A robotic mower's height knob must be out of the rain, yet open to one hand. This part covers it. We need 20,000 a year.

Distances run rearward and upward from the hinge axis, and sideways from the centre line.

- Hinge: slots 5.6 mm wide, in two walls 35.4 to 37.9 mm from the centre, open below and closed there by posts on the deck. The trim that carries them is 76 mm wide and ends 28 mm behind the axis. From 9 mm ahead of the axis forward it is wider, and its edge there stops the open lid.
- The part rests on the deck, whose face is 12 mm below the axis at the hinge, 3 mm above it at 62 mm and 18 mm above it at 192 mm.
- The knob's centre is at 128 mm; it has a radius of 40 mm and reaches 25 mm above the axis.
- A fixed frame begins at 197 mm, with a finger hollow in its middle.
- Two magnets, 8 x 3 mm, lie in the deck at 186 mm, ±65.5 mm, their faces 16 mm above the axis. They should hold it shut.
- It opens past 90°, and survives slamming and a 50 N pull when open.

Slamming and pulling at thin pivots call for a tough plastic, so this is polycarbonate, moulded in a polished cavity for a gloss surface. The skin is 2.5 mm thick, about 203 mm long and 147 mm wide, and arches over the knob.

Both pivots are moulded on, 5.2 mm across. They point inward from lugs about 3 mm thick beside a notch that clears the trim, so the hinge needs no pins. A 50 N pull straight away from the hinge puts 25 N on each pivot, close to its root. Levering the open lid against the trim would be far worse: it would lean there only about 7 mm off the axis, so 50 N at its rear edge, 195 mm out, would put 50 x 195 / 7 = 1,400 N on the pivots, 700 N on each. Acting 2.35 mm from the lug, that would bend them at about 120 MPa, twice polycarbonate's yield of some 60 MPa. So two cords stop the lid first, at about 91.5°; the trim would stop it at 94°. They pull about 35 mm off the axis, which leaves 50 x 195 / 35 = 280 N, or 140 N on each cord and pivot, and 24 MPa in the pivots.

The cords are stainless wire rope, 1 mm thick and 1.5 mm with its plastic coat, about 91 mm from eye to stop. Half a millimetre of error in length shifts the lid's stop by 0.8°, and so does the stretch at 140 N, about 0.5 mm: at worst the lid reaches 93.1°. Lid and deck flex as well, so the pull must be tested.

Each cord's eye points to the hinge, under a 2.9 x 9.5 mm screw and a 7 mm washer, on a boss 60 mm behind the axis and 48 mm from the centre. A rib braces the boss, since the cord pulls aslant. The pilot hole is 2.5 mm, wide for this screw, because polycarbonate cracks round a tight one. The cord runs down through the deck, ahead of the knob, to a stop 8 mm across, and its slack sinks through as the lid shuts. The deck's designer is asked for the two holes, 5 mm across with rounded edges, 55 mm behind the axis and 48 mm from the centre, and for room below them for 75 mm of slack.

Two tubes hang from the roof near the rear corners. Each holds an 8 x 3 mm magnet in its mouth, 2.3 mm above its partner in the deck; they meet no latch that could clog with grass.

At the rear edge a scoop about 52 mm wide rises 4 mm above the frame, for a fingertip. That edge leans forward: the gap to the frame grows from 1.2 mm at the foot to 2.5 mm at the top, so the lid swings free.

The part in FreeCAD (millimetres):

```python
"""Front lid. x runs rearward and z up, from the floor under the mower's rear axle; the hinge axis lies at x = -333, z = 214."""

import math

import FreeCAD as App
import Part
from FreeCAD import Vector

SIDES = (-1, 1)  # left, right
DRAFT = 1
SHUT = 4  # the lean of edges at which the halves of a mould shut on each other
SILL_Z = 232
SILL = [(-400, 179), (-271, 217), (-141, SILL_Z), (-15, SILL_Z), (45, 229), (125, 219)]  # x, z of the face on which lids and frame lie
CANOPY = [(-385, 48, 36, 197, 199), (-340, 62, 51, 217, 221), (-300, 68, 56, 230, 236), (-255, 71, 58, 240, 247), (-200, 73, 59, 248, 256), (-140, 73, 60, 253, 260), (-80, 73, 60, 255, 260), (-15, 73, 60, 256, 261), (50, 72, 58, 252, 257), (120, 69, 52, 241, 245)]  # x, half width at sill and crease, height of crease and crown
TRIM_WALL, TRUNNION_D = 2.5, 5.2
FRONT_HINGE = (-333, 214)
BADGE_HALF = 38
BADGE_END = -306
LID_GATES = (-142, -9)
CATCHES = [(-147, -65.5, 232.3), (-147, 65.5, 232.3), (94.5, 0, 224.4)]
FRAME_X = (-136, -14.5)
CORDS = [(-273, s * 48, 225) for s in SIDES]  # mouths of the bosses for the cords that stop the open lid


def outline(points):
    """A closed outline."""
    return Part.makePolygon([*points, points[0]])


def across(half):
    """A half outline (y, z) on +y, and its mirror image."""
    return [*half, *[(-y, z) for y, z in half[::-1]]]


def oblong(x0, x1, y0, y1, z):
    return outline([Vector(x0, y0, z), Vector(x1, y0, z), Vector(x1, y1, z), Vector(x0, y1, z)])


def block(x0, x1, y0, y1, z, height, draft=DRAFT):
    """An upright block, which narrows by its draft."""
    d = height * math.tan(math.radians(draft))
    y0, y1 = sorted((y0, y1))
    return Part.makeLoft([oblong(x0, x1, y0, y1, z), oblong(x0 + d, x1 - d, y0 + d, y1 - d, z + height)], True, True)


def under(curve, lift=0.0):
    """All that lies under a side profile of two arcs and a flat."""
    p = [Vector(x, -140, z + lift) for x, z in curve]
    low = [Vector(p[5].x, -140, 150), Vector(p[0].x, -140, 150)]
    profile = Part.Wire([
        Part.Arc(p[0], p[1], p[2]).toShape(),
        Part.LineSegment(p[2], p[3]).toShape(),
        Part.Arc(p[3], p[4], p[5]).toShape(),
        Part.LineSegment(p[5], low[0]).toShape(),
        Part.LineSegment(low[0], low[1]).toShape(),
        Part.LineSegment(low[1], p[0]).toShape(),
    ])
    return Part.Face(profile).extrude(Vector(0, 280, 0))


def trunnions(hinge, y0, y1):
    """A lid's two pivots."""
    return [Part.makeCylinder(TRUNNION_D / 2, y1 - y0, Vector(hinge[0], s * y0, hinge[1]), Vector(0, s, 0)) for s in SIDES]


def arc_middle(start, end, centre, r):
    return centre + ((start - centre) + (end - centre)).normalize() * r


def mirrored(p):
    return Vector(p.x, -p.y, p.z)


def canopy_section(x, crease, sill, foot, crown, r):
    """A section (y, z) at x, rounded at crease and sill."""
    crease, sill, foot = [Vector(x, *p) for p in (crease, sill, foot)]
    top = Vector(x, 0, crown)
    down = (sill - crease).normalize()

    # crease, between the crown's arc and the side
    rise = crown - crease.z
    crown_r = (crease.y ** 2 + rise ** 2) / (2 * rise)
    crown_centre = Vector(x, 0, crown - crown_r)
    inward = Vector(0, down.z, -down.y)
    p = crease + inward * r - crown_centre
    along = p.dot(down)
    t = -along - math.sqrt(along ** 2 - p.dot(p) + (crown_r - r) ** 2)
    centre = crease + inward * r + down * t
    a = crown_centre + (centre - crown_centre) * (crown_r / (crown_r - r))
    b = crease + down * t
    crease_middle = arc_middle(a, b, centre, r)

    # sill, between two straight lines
    up = down * -1
    on = (foot - sill).normalize()
    half_angle = up.getAngle(on) / 2
    c = sill + up * (r / math.tan(half_angle))
    d = sill + on * (r / math.tan(half_angle))
    centre = sill + (up + on).normalize() * (r / math.sin(half_angle))
    sill_middle = arc_middle(c, d, centre, r)

    half = [(a, crease_middle, b), (b, c), (c, sill_middle, d), (d, foot)]
    other = [[mirrored(q) for q in e[::-1]] for e in half[::-1]]
    pieces = [*half, (foot, mirrored(foot)), *other, (mirrored(a), top, a)]
    return Part.Wire([(Part.Arc(*e) if len(e) == 3 else Part.LineSegment(*e)).toShape() for e in pieces])


def canopy(wall=0):
    """The crowned body from which nose trim, lids and frame are cut."""
    sections = []
    for x, sill, crease, z, crown in CANOPY:
        down = wall * (1.08 if x < -280 else 1)
        band = z - 1.2 * (sill - crease)
        side = [(crease - 0.55 * wall, z - down), (sill - wall, band - 0.4 * down), (sill - wall + 2, band - 30 - wall)]
        sections.append(canopy_section(x, *side, crown - down, 5 - wall))
    return Part.makeLoft(sections, True, False, False, 8)


def scoop(wall):
    """The finger lift on the front lid's rear edge."""
    sections = []
    for x, half, z in ((-186, 21, 255.5), (-130, 27, 266)):
        points = across([(half + 4 - wall, z - 14 - wall), (half - 0.8 * wall, z - wall)])
        sections.append(outline([Vector(x, *p) for p in points]))
    return Part.makeLoft(sections, True, True)


def gate_land(x):
    """A small flat on the rim, where the gate is cut off."""
    return Part.makeBox(6.4, 2.2, 5.2, Vector(x - 3.2, 71.5, SILL_Z - 3))


def magnet_tubes(places):
    """They hang from a lid's roof, each with a magnet in its mouth."""
    tubes = []
    for place in places:
        tube = Part.makeCone(5.6, 6.1, 43, Vector(0, 0, -3))
        tube = tube.cut(Part.makeCylinder(4.1, 6, Vector(0, 0, -3)))
        tube = tube.cut(Part.makeCone(3.4, 2.9, 37, Vector(0, 0, 3)))
        tube.rotate(Vector(0, 0, 0), Vector(0, 0, 1), 90 if place[1] > 0 else -90)  # seam into the lid's side wall
        tube.translate(Vector(*place))
        tubes.append(tube)
    return tubes


def cord_bosses():
    """They hang from the roof, each braced by a rib, and take the screws that hold the cords."""
    boss = block(-12, 12, -0.8, 0.8, 3, 20, -DRAFT)
    boss = boss.fuse(Part.makeCone(3.5, 3.9, 40))
    boss = boss.cut(Part.makeCone(1.3, 0.9, 40))  # pilot hole, which ends at the roof
    return [boss.translated(Vector(*place)) for place in CORDS]


def front_notch():
    """The room for the nose trim in the front lid, from the pivots up."""
    half = BADGE_HALF + 1
    return block(-360, BADGE_END + 1.2, -half, half, FRONT_HINGE[1], 40, -SHUT)


def front_pivots():
    return trunnions(FRONT_HINGE, BADGE_HALF - 4.5, BADGE_HALF + 4)


def front_lid_forms():
    x, z = FRONT_HINGE
    side = [(x + 13, 195), (FRAME_X[0] - 0.4, 195), (FRAME_X[0] - 2.4, 270), (x - 5, 270), (x - 6.5, z - 4)]
    extent = Part.Face(outline([Vector(px, -90, pz) for px, pz in side])).extrude(Vector(0, 180, 0))
    skin = canopy().fuse(scoop(0)).common(extent)
    skin = skin.cut(front_notch())
    skin = skin.cut(Part.makeBox(BADGE_END + 360, 2 * (BADGE_HALF + 1), 20, Vector(-360, -BADGE_HALF - 1, z - 20)))
    for extra in [gate_land(LID_GATES[0]), *front_pivots()]:
        skin = skin.fuse(extra)

    room = canopy(TRIM_WALL).fuse(scoop(TRIM_WALL))
    for form in [*magnet_tubes(CATCHES[:2]), *cord_bosses()]:
        room = room.cut(form)
    room = room.fuse(under(SILL, 0.15))
    for s in SIDES:  # lugs that carry the pivots
        room = room.cut(block(x - 8, x + 12, s * (BADGE_HALF - 1), s * (BADGE_HALF + 4.2), z, 20, -DRAFT))
    for pivot in front_pivots():
        room = room.cut(pivot)
    return skin, room


forms = front_lid_forms()

result = forms[0].cut(forms[1])
Part.show(result)
```
